At a robot's elbow, a 500 W servo motor of 5.2 kg has to stand off its cast housing, centred on the reducer that its pinion drives, with the reducer's grease kept away from it. Taking the motor's flange as zero, the motor has a Ø95 pilot 3 mm high, a flange 100 mm square with its corners cut to Ø134, and M6 screws on a Ø115 circle; the housing's face lies at 41 mm, milled to Ø140, with matching M6 threads and a Ø90 bore 10 mm long, which opens into the greased room of the reducer's gears. The pinion's hub has a Ø32 land from 5 to 38 mm for a 32 × 47 × 7 lip seal, peak motor torque is 8.7 N m, the whole joint is swung about with the arm, and 800 a year are wanted.

Two pilots must be concentric and the mass rides on the arm, so this is one piece turned from 6061. At peak torque each of four screws sees 8.7 / (4 × 0.0575) = 38 N sideways, so strength decides nothing.

The body is Ø134, to match the flange's corners, and 41 long. A 4 mm spigot of Ø89.98 centres it in the housing. On the motor's side a Ø95 bore takes the pilot and runs on to 24 mm deep, which removes metal that does no work. It leaves 6.7 mm of wall to the screw holes.

The floor of that bore holds the seal in a Ø47 seat 8 mm deep, which puts the lip on the pinion's land. Beyond it a Ø36 bore clears the Ø32 hub by 2 mm all round. The motor's own long screws pass through four Ø6.6 holes and clamp motor and spacer together. The spigot has play and seals nothing, so liquid gasket goes between the spacer and the housing's face.

The part in FreeCAD (millimetres):

```python
"""Motor spacer."""

import math
import FreeCAD as App
import Part
from FreeCAD import Vector

LEAD_IN = 0.5
FINE = 0.01
CLEAR = {3: 3.4, 4: 4.5, 5: 5.5, 6: 6.6, 8: 9, 10: 11}
MOTOR_CLIP, MOTOR_CIRCLE, MOTOR_PILOT = 134, 115, 95
PINION_SEAL_D, PINION_SEAL_WIDTH = 47, 7
ELBOW_BOSS_FAR = -48
ELBOW_MOTOR_Y, SPACER_PILOT = -7, 90


def stepped(outside, inside, edge=LEAD_IN):
    """The half section of a turned piece. outside, inside: levels and diameters in turn, from the low end up. Its edges are chamfered."""
    def run(sizes):
        return [Vector(d / 2, 0, z) for k, d in enumerate(sizes[1::2]) for z in (sizes[2 * k], sizes[2 * k + 2])]
    points, out = run(outside) + run(inside)[::-1], []
    for before, here, after in zip([points[-1], *points], points, [*points[1:], points[0]]):
        a, b = before - here, after - here
        if a.cross(b).y > 0:
            out += [here + way * (edge / way.Length) for way in (a, b)]
        else:
            out.append(here)
    return Part.Face(Part.makePolygon([*out, out[0]]))


SPACER_LENGTH, SPACER_FLOOR = ELBOW_MOTOR_Y - ELBOW_BOSS_FAR, 24

section = stepped(
    [0, MOTOR_CLIP, SPACER_LENGTH, SPACER_PILOT - 2 * FINE, SPACER_LENGTH + 4],
    [0, MOTOR_PILOT, SPACER_FLOOR, PINION_SEAL_D, SPACER_FLOOR + PINION_SEAL_WIDTH + 1, 36, SPACER_LENGTH + 4])
spacer = section.revolve(Vector(0, 0, 0), Vector(0, 0, 1), 360)

# Motor screw holes
holes = []
for angle in (45, 135, 225, 315):
    a = math.radians(angle)
    at = Vector(MOTOR_CIRCLE / 2 * math.cos(a), MOTOR_CIRCLE / 2 * math.sin(a), 0)
    holes.append(Part.makeCylinder(CLEAR[6] / 2, SPACER_LENGTH, at))
spacer = spacer.cut(holes)

result = spacer
Part.show(result)
```
